This bar tells a breaker's interlock whether the truck stands in one of its two end positions. Distances run from the pivot of the link that carries it, along the line to the racking shaft, with the crank port shut.

- Link: two M6 bolts at 130 and 160 mm. Its own slots give 4 mm of adjustment each way.
- Guide screw: 8 mm shoulder at 250.8 mm, with 6 mm of axial room.
- Steel wall: 3 mm thick, at about 296 mm, with an opening 8 mm wide and 15 mm high.
- Racking shaft: at 350.8 mm, carrying a sector of 46 mm radius with two notches, 14 mm wide and 25 mm from the axis at the bottom.

Opening the port draws the bar back by 18.9 mm. It must then clear the sector; with the port shut it must sit in a notch. Between positions it rests on the rim, where a forced shutter can press it with 360 N. Yearly need: 400.

Two positions fix the bar's end. Drawn back, it should clear the 46 mm rim by 2 mm, so it ends 321.8 mm from the pivot. With the port shut it then stands 29.1 mm from the racking shaft, inside the notch and 4 mm off its bottom.

The body is 18 mm wide, which leaves metal around the 8.2 mm guide slot. That width would not pass the 15 mm opening in the wall, so the nose narrows to 10 mm. This also gives it 2 mm on each side in the notch. The slot allows the 18.9 mm stroke and 1 mm more at each end.

Flat S235, 5 mm thick, fits the 6 mm under the guide screw. Even if the whole 320 mm were as slim as the nose, it would buckle only at about 2.1 kN, against 360 N. Outline and slot are laser cut, the 6.6 mm bolt holes are drilled, and the bar is zinc plated.

The model, in build123d:

```python
"""Position bar."""

from math import acos, atan2, cos, degrees, radians, sin
from build123d import *

def polar(r, angle):
    return Vector(r * cos(radians(angle)), r * sin(radians(angle)))


def heading(v):
    return degrees(atan2(v.Y, v.X))


def swung(point, pivot, angle):
    return pivot + polar((point - pivot).length, heading(point - pivot) + angle)


O = Vector(0, 0)
RIGHT = (1, 0, 0)
REAR = (0, 1, 0)
UP = (0, 0, 1)
LOOSE = {d: d + 0.2 for d in (6, 8, 10, 12, 14, 16, 20, 25)}  # holes and slots in which a pin runs freely
THROUGH = (-1000, 1000)  # the span of a through cut
SMALL_PIVOT_D = 8
CLEAR = {3: 3.4, 4: 4.5, 5: 5.5, 6: 6.6, 8: 9, 10: 11, 12: 13.5, 16: 17.5}
PORT_Z = 402
RACK_MODULE = 3
WHEEL_TEETH = 28
WORM_D = 36
RACK = Vector(435, PORT_Z + (WORM_D + RACK_MODULE * WHEEL_TEETH) / 2)
SHUTTER_TRAVEL = 27.5
LOCK = Vector(110, 290)
LOCK_PIN = LOCK + Vector(-86, SHUTTER_TRAVEL / 2)
LOCK_SWING = 2 * (180 - heading(LOCK_PIN - LOCK))
POSITION_PIN = LOCK + polar(60, 97)
POSITION_BAR_T = 5
POSITION_BAR_W = 18
POSITION_NOSE = 10
POSITION_ANGLE = heading(RACK - POSITION_PIN)
LAP_BOLTS = (130, 160)
POSITION_STROKE = (RACK - swung(POSITION_PIN, LOCK, LOCK_SWING)).length - (RACK - POSITION_PIN).length
POSITION_GUIDE = RACK - polar(100, POSITION_ANGLE)
SECTOR_R = 46
SECTOR_GAP = 2


def outline(*corners):
    """A polygon; a third number at a corner is its radius."""
    corners = [(*c, 0)[:3] for c in corners]
    if sum(a[0] * b[1] - a[1] * b[0] for a, b in zip(corners, corners[1:] + corners[:1])) < 0:
        corners.reverse()
    with BuildSketch() as sketch:
        Polygon(*[c[:2] for c in corners], align=None)
        for u, v, r in corners:
            if r:
                fillet(sketch.vertices().sort_by_distance((u, v, 0))[0], r)
    return sketch.sketch


def rect(u0, u1, v0, v1, r=0):
    return outline((u0, v0, r), (u1, v0, r), (u1, v1, r), (u0, v1, r))


def circles(d, *places):
    with BuildSketch() as sketch:
        with Locations(*[Vector(p) for p in places or [O]]):
            Circle(d / 2)
    return sketch.sketch


def lever(*eyes):
    """Round eyes (place, radius), each joined to the next by tangents."""
    eyes = [(Vector(p), r) for p, r in eyes]
    with BuildSketch() as sketch:
        for (p, a), (q, b) in zip(eyes, eyes[1:]):
            way, spread = heading(q - p), degrees(acos((a - b) / (q - p).length))
            with BuildLine():
                first = ThreePointArc(p + polar(a, way + spread), p - polar(a, way), p + polar(a, way - spread))
                second = ThreePointArc(q + polar(b, way - spread), q + polar(b, way), q + polar(b, way + spread))
                Line(first @ 1, second @ 0)
                Line(second @ 1, first @ 0)
            make_face()
    return sketch.sketch


ACROSS = {"x": (Plane.YZ, Vector(RIGHT)), "y": (Plane.XZ, Vector(REAR)), "z": (Plane.XY, Vector(UP))}


def pad(axis, sketch, start, end, mode=Mode.ADD):
    plane, way = ACROSS[axis]
    extrude(sketch.moved(Pos(way * min(start, end)) * plane.location), abs(end - start), dir=way, mode=mode)


def cut(axis, sketch, start=THROUGH[0], end=THROUGH[1]):
    pad(axis, sketch, start, end, Mode.SUBTRACT)


def drill(axis, d, *places, span=THROUGH):
    cut(axis, circles(d, *places), *span)


guide, half = (POSITION_GUIDE - POSITION_PIN).length, POSITION_BAR_W / 2
slot = [(guide - 1, 0), (guide + POSITION_STROKE + 1, 0)]
nose = (RACK - POSITION_PIN).length + POSITION_STROKE - SECTOR_R - SECTOR_GAP
with BuildPart() as part:
    pad("x", lever(((LAP_BOLTS[0], 0), half), (slot[1], half)), -POSITION_BAR_T / 2, POSITION_BAR_T / 2)
    pad("x", rect(guide, nose, -POSITION_NOSE / 2, POSITION_NOSE / 2, 2), -POSITION_BAR_T / 2, POSITION_BAR_T / 2)
    cut("x", lever(*[(end, LOOSE[SMALL_PIVOT_D] / 2) for end in slot]))
    drill("x", CLEAR[6], *[(along, 0) for along in LAP_BOLTS])

result = part.part
```
